- Slides 3 mm each way in a honed 16 mm bore of a hydraulic valve and directs 80 L/min at up to 250 bar. 8,000 a year.
- Chambers along the bore, in mm from its middle: tank -49 to -42, port A -37.5 to -27.5, feed -23 to -16, port B -11.5 to -1.5, tank 3 to 10, bypass in 14.5 to 24.5, bypass out 27.5 to 37.5 (in and out change places on every second spool), drain 42 to 49.
- Neutral: A and B blocked, bypass open. Shifted: one port to feed, the other to tank, bypass shut, but only after both ports have begun to open.
- A blocked port may leak 40 cm³/min at 120 bar, 32 mm²/s.
- Centring washers with 6.3 mm holes rest at ±51, under springs of 8.6 mm inside diameter. Push pins, 5 mm thick, meet the spool at ±62 with up to about 210 N.
- It goes in positive end first, and the fitter must see which end is which.

Sharp edges must survive fast oil, so the spool is turned from 16MnCr5, case-hardened to 60 HRC and ground. It is matched to its bore with 0.008 mm clearance.

The port lands overlap their chambers by 1 mm towards feed and 1.5 mm towards tank. That leaks about 12 cm³/min with the spool central and 29 with it to one side. The bypass neck, 21.9 to 30.1, shuts at 2.6 mm of travel, after both ports have begun to open.

The 10 mm necks leave 122 mm², or 10.9 m/s. Towards tank the necks rise from 11.5 to 14.5 mm, which turns the jet and cuts its pull on the spool.

Grooves 0.5 mm wide and deep balance the pressure round the lands. Shoulders of 8.5 mm at ±51 meet the washers, and 6 mm stubs pass through them to ±62. The leading land has a tapered lead-in; a groove in the other stub marks the end that goes in last.

The model, in CadQuery:

```python
"""Spool."""

import cadquery as cq
from math import copysign, radians, tan

FACE_X = 57  # the two solenoid faces
GALLERY_PITCH = 13
T1, A, FEED, B, T2, N1, N2, T3 = (GALLERY_PITCH * (i - 3.5) for i in range(8))
BORE_D = 16
RECESS_W = 10
POCKET_DEEP = 6
LEAD_W, LEAD_L = 0.5, 0.85  # 30 degree lead-in on the land that enters the bore first
FEED_LAP = 1
TANK_LAP = 1.5
UNDERLAP = 2.6
SPOOL_D, NECK_D, NECK_R, SHOULDER_D = BORE_D - 0.008, 10, 0.5, 8.5  # each spool is matched to its bore
STUB_D, STUB_L, MARK = 6, 11, (5, 3.5, 1.1)  # MARK: a groove in the negative end, which goes in last (root, distance from the tip, width)
SHOULDER, EDGE = FACE_X - POCKET_DEEP, RECESS_W / 2
SPOOL_END = SHOULDER + STUB_L
LANDS = [(A - EDGE - TANK_LAP, A + EDGE + FEED_LAP), (B - EDGE - FEED_LAP, B + EDGE + TANK_LAP),
         (T2 + 2.5, N1 + EDGE - UNDERLAP), (N2 - EDGE + UNDERLAP, T3 - 1.5)]
NECKS = [(LANDS[0][1], LANDS[1][0]), (LANDS[2][1], LANDS[3][0])]  # feed and bypass
RAMPS, RAMP_D, RAMP_FOOT = [(LANDS[0][0], T1 - 2.5), (LANDS[1][1], LANDS[2][0])], (11.5, 14.5), 2
BALANCE_W, BALANCE_D, BALANCE_PITCH = 0.5, 15, 2
BALANCE = [*(x + side * off for x in (A, B) for side in (-1, 1) for off in (3.2, 4.5)),
           *(first + BALANCE_PITCH * i for first in (LANDS[2][0] + 1.25, LANDS[3][1] - 8.25) for i in range(4))]
CENTRE_D = 2.5  # centre holes


def turned(outline):
    """Revolves an outline of (diameter, z) about Z."""
    points = [(0, outline[0][1]), *((d / 2, z) for d, z in outline), (0, outline[-1][1])]
    return cq.Workplane("XZ").polyline(list(dict.fromkeys(points))).close().revolve(360, (0, 0, 0), (0, 1, 0))


def groove(root, start, width):
    """The ring to cut for a groove."""
    return cq.Workplane("XY", origin=(0, 0, start)).circle(root).circle(root / 2).extrude(width)


def spool_end(side):
    """Stub and shoulder, from the tip inward."""
    return [(d, side * z) for d, z in ((STUB_D - 1, SPOOL_END), (STUB_D, SPOOL_END - 0.5), (STUB_D, SHOULDER), (SHOULDER_D, SHOULDER))]


def ramp(edge, end):
    """A neck to tank, from its metering edge on."""
    return [(RAMP_D[0], edge), (RAMP_D[0], edge + copysign(RAMP_FOOT, end - edge)), (RAMP_D[1], end)]


SPOOL_LEAD = [(SPOOL_D, LANDS[-1][1] - LEAD_L), (SPOOL_D - 2 * LEAD_W, LANDS[-1][1])]  # this land enters the bore first

part = turned([*spool_end(-1), (SHOULDER_D, RAMPS[0][1]), *ramp(*RAMPS[0])[::-1], (SPOOL_D, LANDS[0][0]), (SPOOL_D, LANDS[1][1]),
               *ramp(*RAMPS[1]), (SPOOL_D, LANDS[2][0]), *SPOOL_LEAD, (SHOULDER_D, LANDS[-1][1]), *spool_end(1)[::-1]])
for start, end in NECKS:
    part = part.cut(groove(NECK_D, start, end - start))
corners = [(NECK_D, z) for neck in NECKS for z in neck] + [ramp(*neck)[0] for neck in RAMPS]
part = (
    part.edges("%CIRCLE")
    .filter(lambda e: any(abs(2 * e.radius() - d) + abs(e.Center().z - z) < 0.01 for d, z in corners))
    .fillet(NECK_R)
)
for middle in BALANCE:
    part = part.cut(groove(BALANCE_D, middle - BALANCE_W / 2, BALANCE_W))
part = part.cut(groove(MARK[0], MARK[1] - SPOOL_END, MARK[2]))
for side in (-1, 1):
    part = part.cut(turned([(CENTRE_D, side * SPOOL_END), (0, side * (SPOOL_END - CENTRE_D / 2 / tan(radians(30))))]))

result = part
```
